The lower half of a hand-held radio controller holds three AA cells, which must not connect when reversed. Datum: the table, midway between the sticks. The upper half meets it at z 22 on a 144 × 70 mm outline, with four 2.2 mm screws at (±26, 30.6) and (±40, −26). A 74 × 51 × 3 mm door has two 1.7 mm screws at x ±33.3. The cells lie along x at z 9, y 0 and ±15, the middle one reversed; contacts 6 mm wide hang at x ±28.5 from a circuit board, whose underside is at z 26. A buzzer sounds out through the floor at x −60 to −42, y −18 to 6. A phone slide, 34 mm wide and 39 mm over its barbs, runs above z 18 out through the wall at y −35; its spring hooks on at (0, 21.5). Antenna necks, 5 mm square, leave at (±34.6, 33). Corner keys, 18 × 9 mm, sit at (±55.5, 32.3, 23.75), with switch backs 9 mm behind the wall's outer face. It must survive a 1 m fall. 300,000 a year.

The cells and the phone slide both want the middle, so I stack them: a cell bay 58 × 46 mm with its roof at z 17.9, and the slide's track on that roof. Two ribs guide the barbs with 0.2 mm a side, and a post takes the spring.

It is an ABS moulding with 1.8 mm walls and a wide bevel below for the fingers. The notches for keys, antennas and slide are open at the rim, so no side slides are needed.

In the bay, saddles at x ±16 locate the cells, and plus and minus marks are sunk into the roof. At each plus contact two shoulders stand 7.1 mm apart: the cell's small cap passes between them, but a flat end can't. At the minus end two more stop the cell before it overbends the contact in a fall. The contact slots' outer edges take the springs' push off the solder. Behind each corner key, a stepped rib stops the key and backs its switch.

The part in CadQuery (millimetres):

```python
"""Back shell. With the bay for three AA cells, and the track of the phone holder on its roof"""

import math
import cadquery as cq


def flipped(corners, side=-1):
    return [(side * x, *rest) for x, *rest in corners]


def both_sides(half):
    """A symmetric outline from its corners on +x."""
    return list(half) + flipped([c for c in reversed(half) if c[0] > 0])


def pairs(*spots):
    return [(side * x, y) for x, y in spots for side in (1, -1)]


DRAFT = 1
WALL = 1.05
PLAY = 0.2  # between moulded faces that pass each other
BODY_SCREW = dict(d=1.7, length=6, head=3.2, pilot=1.35, clear=2, boss=3.8)
CASE_SCREW = dict(d=2.2, length=6.5, head=4.2, pilot=1.75, clear=2.5, boss=4.8)
SWITCH = (4.5, 4.5, 3)
SWITCH_HEIGHT = 3.8
KEY_TRAVEL = 0.25
CASE_WALL = 1.8
CASE_SEAM = 22
CASE_DRAFT = 1.5
CASE_BOTTOM, BACK_BEVEL = -35, (7, 3.2)
CORNER_WALL = [(49, 33.3), (66.8, 30.5)]
CASE_PLAN = both_sides([(20, 34.6, 80), (38, 33.9, 10), (43, 32.7, 8), (*CORNER_WALL[0], 10), (*CORNER_WALL[1], 3.6), (70.6, 14, 40),
                        (71.9, -2, 60), (70.2, -22.5, 20), (68, -28.5, 8), (58, CASE_BOTTOM, 10)])
SHOULDER_KEY, SHOULDER_KEY_X, SHOULDER_KEY_Z = (18, 9, 2.6), 55.5, 23.75
SHOULDER_KEY_SEAT, SHOULDER_KEY_REACH = -CASE_WALL - 0.25, 5.2
OVERTRAVEL = 0.1
ANTENNA_X = 34.6
MOUNT_NECK = 5
MOUNT_WALL = (31.8, 34.2)  # the case's wall lies between these
CASE_SCREWS = pairs((26, 30.6), (40, -26))
RADIO_BOARD_Z = 26
SOUND_SLOTS = [(-x - 2, -x, -18, 6) for x in range(42, 60, 4)]  # for the buzzer
CELL_D, CELL_LENGTH, CELL_PITCH, CELL_Z, SADDLE_XS = 14.3, 50.3, 15, 9, (-16, 16)  # IEC R6 (AA)
BAY, BAY_ROOF, DOOR, DOOR_SCREW_X = (58, 46, 16.5), 17.9, (74, 51, 3), 33.3
CONTACT_X = 28.5
CONTACT_THICK = 0.25
CONTACT_WIDTH = 6
POLE_SHOULDER_X, POLE_SHOULDER, POLE_MARK_X, POLE_MARK = 24, (3.55, 4.85), 20, (4.6, 1, 0.3)
MINUS_STOP_X = 25.8  # a cell's flat end meets it before the contact takes a set
SLEEVE_HALF = 17
SLEEVE_BARB = 2.5
SPRING_POSTS = (-31.3, 21.5)
SPRING_POST_D = 3


def lean(height, draft=DRAFT):
    return abs(height) * math.tan(math.radians(draft))


def rect(x0, x1, y0, y1, r=0):
    (x0, x1), (y0, y1) = sorted((x0, x1)), sorted((y0, y1))
    return [(x0, y0, r), (x1, y0, r), (x1, y1, r), (x0, y1, r)]


def contour(corners, z=0, inset=0):
    """A wire at height z through corners (x, y) or (x, y, radius), drawn in by inset."""
    if sum(a[0] * b[1] - a[1] * b[0] for a, b in zip(corners, [*corners[1:], corners[0]])) < 0:
        corners = corners[::-1]
    points, ends = [cq.Vector(c[0], c[1], z) for c in corners], []
    for k, corner in enumerate(corners):
        u, v = (points[k] - points[k - 1]).normalized(), (points[(k + 1) % len(points)] - points[k]).normalized()
        turn = math.atan2(u.cross(v).z, u.dot(v))
        inward = cq.Vector(0, 0, 1).cross(u + v).normalized()
        tip = points[k] + inward * (inset / math.cos(turn / 2))
        r = max(corner[2] - math.copysign(1, turn) * inset, 0.15) if corner[2:] and corner[2] else 0
        back, bulge = r * abs(math.tan(turn / 2)), math.copysign(r / math.cos(turn / 2) - r, turn)
        ends.append((tip - u * back, tip + inward * bulge, tip + v * back) if r else (tip,))
    edges = []
    for here, ahead in zip(ends, [*ends[1:], ends[0]]):
        if len(here) == 3:
            edges.append(cq.Edge.makeThreePointArc(*here))
        edges.append(cq.Edge.makeLine(here[-1], ahead[0]))
    return cq.Wire.assembleEdges(edges)


def prism(corners, z0, z1, inset=0, draft=DRAFT):
    """The outline from z0 to z1, narrowing on the way by the draft."""
    return cq.Solid.makeLoft([contour(corners, z0, inset), contour(corners, z1, inset + lean(z1 - z0, draft))], True)


def prisms(outlines, z0, z1, inset=0, draft=DRAFT):
    return cq.Workplane().newObject([prism(corners, z0, z1, inset, draft) for corners in outlines])


def turned(profile, spots):
    """A profile (r, z), revolved about z at each spot."""
    solid = cq.Workplane("XZ").polyline(profile).close().revolve(360, (0, 0, 0), (0, 1, 0)).val()
    return cq.Workplane().pushPoints(spots).eachpoint(lambda loc: solid.moved(loc))


def posts(spots, d, z0, z1, draft=0.6):
    """Bosses of diameter d at their free end z1, standing on z0."""
    return turned([(0, z0), (d / 2 + lean(z1 - z0, draft), z0), (d / 2, z1), (0, z1)], spots)


def holes(spots, d, mouth, bottom, draft=0.0, lead_in=0.0):
    """Cored holes of diameter d at their mouth."""
    rim = [(d / 2 + lead_in, mouth), (d / 2, mouth + math.copysign(lead_in, bottom - mouth))] if lead_in else [(d / 2, mouth)]
    return turned([(0, mouth), *rim, (d / 2 - lean(bottom - mouth, draft), bottom), (0, bottom)], spots)


def pilots(spots, screw, mouth, bottom):
    return holes(spots, screw["pilot"], mouth, bottom, 0.6, 0.15)


def centred(size):
    return -size[0] / 2, size[0] / 2, -size[1] / 2, size[1] / 2


CELL_YS = (-CELL_PITCH, 0, CELL_PITCH)
PLUS_WAYS = (1, -1, 1)  # along x, for each cell
CONTACT_SPOTS = pairs(*((CONTACT_X, y) for y in CELL_YS))


def shoulder_key_plane(side):
    """On the outside of the case's corner wall, with z outward and y up."""
    (x0, y0), (x1, y1) = CORNER_WALL
    outward = cq.Vector(side * (y0 - y1), x1 - x0, 0).normalized()
    at = (side * SHOULDER_KEY_X, y0 + (y1 - y0) * (SHOULDER_KEY_X - x0) / (x1 - x0), SHOULDER_KEY_Z)
    return cq.Plane(origin=at, xDir=cq.Vector(0, 0, 1).cross(outward), normal=outward)


def behind_key(side, half, near, far):
    """An outline square to the corner wall, between two places on a shoulder key's z."""
    plane = shoulder_key_plane(side)
    return [plane.toWorldCoords((x, 0, z)).toTuple()[:2] for x, z, _ in rect(-half, half, near, far)]


def back_skin(wall=0):
    """The back shell as one solid, with a wide bevel for the fingers; with wall, the room in it."""
    high, wide = BACK_BEVEL
    levels = [(CASE_SEAM, wall), (high + 0.2 * wall, wall + lean(CASE_SEAM - high, CASE_DRAFT)), (wall, wide + 0.7 * wall)]
    return cq.Workplane(obj=cq.Solid.makeLoft([contour(CASE_PLAN, z, inset) for z, inset in levels], True))


def case_notches():
    """Notches in the shell's rim, for the shoulder keys, the antenna mounts and the phone holder."""
    width, height, _ = SHOULDER_KEY
    notches = []
    for side in (1, -1):
        notches.append(prism(behind_key(side, width / 2 + 0.3, -3.2, 1), CASE_SEAM, SHOULDER_KEY_Z - (height / 2 + PLAY)))
        x = side * ANTENNA_X
        notches.append(prism(rect(x - MOUNT_NECK / 2 - 0.05, x + MOUNT_NECK / 2 + 0.05, MOUNT_WALL[0] - 0.3, MOUNT_WALL[1] + 1), CASE_SEAM,
                             CASE_SEAM - MOUNT_NECK / 2))
    half = SLEEVE_HALF + 0.3
    notches.append(prism(rect(-half, half, CASE_BOTTOM - 1, CASE_BOTTOM + CASE_WALL + 0.5), CASE_SEAM, BAY_ROOF))
    return cq.Workplane().newObject(notches)


wall, door_posts, track = BAY_ROOF - BAY[2], pairs((DOOR_SCREW_X, 0)), SLEEVE_HALF + SLEEVE_BARB + PLAY
skin, hollow, (mark, stroke, sunk) = back_skin(), back_skin(CASE_WALL), POLE_MARK
key_stop, switch_back = SHOULDER_KEY_SEAT - WALL - KEY_TRAVEL - OVERTRAVEL, -SHOULDER_KEY_REACH - SWITCH_HEIGHT - 0.05
under_key, under_switch = SHOULDER_KEY_Z - SHOULDER_KEY[1] / 2 - 1.8, SHOULDER_KEY_Z - SWITCH[1] / 2 - 0.5

room = (
    hollow
    .cut(prism(rect(*centred(DOOR), 3), 0, DOOR[2] + wall, inset=-wall - PLAY))
    .cut(prism(rect(*centred(BAY), 1), 0, BAY_ROOF, inset=-wall - lean(BAY[2])))
    .cut(posts(CASE_SCREWS, CASE_SCREW["head"] + 3.2, 0, CASE_SEAM))
    .cut(posts(door_posts, BODY_SCREW["boss"], 0, DOOR[2] + BODY_SCREW["length"] + 1))
    .cut(prisms([rect(side * 8, side * 9.5, CASE_BOTTOM, -BAY[1] / 2 - 0.5) for side in (1, -1)], 0, BAY_ROOF, draft=0.6))
    .cut(prisms([rect(side * (track - 0.2), side * (track + 1.5), CASE_BOTTOM, -BAY[1] / 2 - 0.5) for side in (1, -1)], 0,
                BAY_ROOF, draft=0.6))
    .cut(prisms([behind_key(side, 0.9, 1, switch_back - 2.4) for side in (1, -1)], 0, under_key, draft=0.6))
)

shell = skin.cut(room)
# A stepped rib stops each shoulder key just past its click, and backs its switch
shell = (
    shell
    .union(prisms([behind_key(side, 0.7, key_stop, switch_back - 2.2) for side in (1, -1)], under_key, under_switch, draft=0.6))
    .union(prisms([behind_key(side, 0.65, switch_back, switch_back - 2.1) for side in (1, -1)], under_switch, SHOULDER_KEY_Z + 1, draft=2))
    .cut(prism(rect(*centred(DOOR), 3), 0, DOOR[2], inset=-PLAY))
    .cut(prism(rect(*centred(BAY), 1), 0, BAY[2], inset=-lean(BAY[2])))
    .union(prisms([rect(x - 0.65, x + 0.65, -BAY[1] / 2 - 0.5, BAY[1] / 2 + 0.5) for x in SADDLE_XS], BAY[2], CELL_Z + 3.3))
)
cells = (
    cq.Workplane("YZ", origin=(-CELL_LENGTH / 2, 0, 0))
    .pushPoints([(y, CELL_Z) for y in CELL_YS])
    .circle((CELL_D + 0.3) / 2)
    .extrude(CELL_LENGTH)
)
shell = shell.cut(cells)

# The poles are marked over each cell. Two shoulders pass its plus cap, and keep a flat end 0.3 off that contact;
# two at its minus end stop it when it is pushed in, or when the controller falls
for y, plus in zip(CELL_YS, PLUS_WAYS):
    for end, x in ((plus, POLE_SHOULDER_X), (-plus, MINUS_STOP_X)):
        shoulders = prisms([rect(end * x, end * (BAY[0] / 2 + 0.6), y + side * POLE_SHOULDER[0], y + side * POLE_SHOULDER[1])
                            for side in (1, -1)], BAY[2], CELL_Z - 3, draft=0.6)
        bevel = (
            cq.Workplane("XZ", origin=(0, y, 0))
            .polyline(flipped([(x, CELL_Z - 1), (x, CELL_Z - 3.2), (x + 1.5, CELL_Z - 3.2)], end))
            .close()
            .extrude(POLE_SHOULDER[1], both=True)
        )
        shell = shell.union(shoulders).cut(bevel)
    marks = (
        cq.Workplane("XY", origin=(0, 0, BAY[2]))
        .pushPoints(pairs((POLE_MARK_X, y)))
        .rect(mark, stroke)
        .extrude(sunk)
        .pushPoints([(plus * POLE_MARK_X, y)])
        .rect(stroke, mark)
        .extrude(sunk)
    )
    shell = shell.cut(marks)

# The outer edge of each contact's slot backs it, and keeps the cell's push off its solder joint
shell = (
    shell
    .cut(prisms([rect(x + math.copysign(CONTACT_THICK / 2 + 0.05, x), x - math.copysign(5, x), y - CONTACT_WIDTH / 2 - 0.4,
                      y + CONTACT_WIDTH / 2 + 0.4) for x, y in CONTACT_SPOTS], BAY[2], BAY_ROOF, draft=0))
    .union(prisms([rect(side * track, side * (track + 1.3), CASE_BOTTOM + 1.2, BAY[1] / 2 + 1) for side in (1, -1)], BAY_ROOF, CASE_SEAM - 1))
    .union(posts([(0, SPRING_POSTS[1])], SPRING_POST_D - 0.08, BAY_ROOF, RADIO_BOARD_Z - 0.4))
    .cut(pilots(door_posts, BODY_SCREW, DOOR[2], DOOR[2] + BODY_SCREW["length"] - 0.4))
    .cut(holes(CASE_SCREWS, CASE_SCREW["head"] + 0.8, 0, CASE_SEAM - 2, 0.6))
    .cut(holes(CASE_SCREWS, CASE_SCREW["boss"] + 0.15, CASE_SEAM, CASE_SEAM - 0.6))
    .cut(holes(CASE_SCREWS, CASE_SCREW["clear"], CASE_SEAM, CASE_SEAM - 2))
    .cut(prisms([rect(*slot, 0.9) for slot in SOUND_SLOTS], 0, CASE_WALL, draft=0))
    .cut(case_notches())
)

result = shell
```
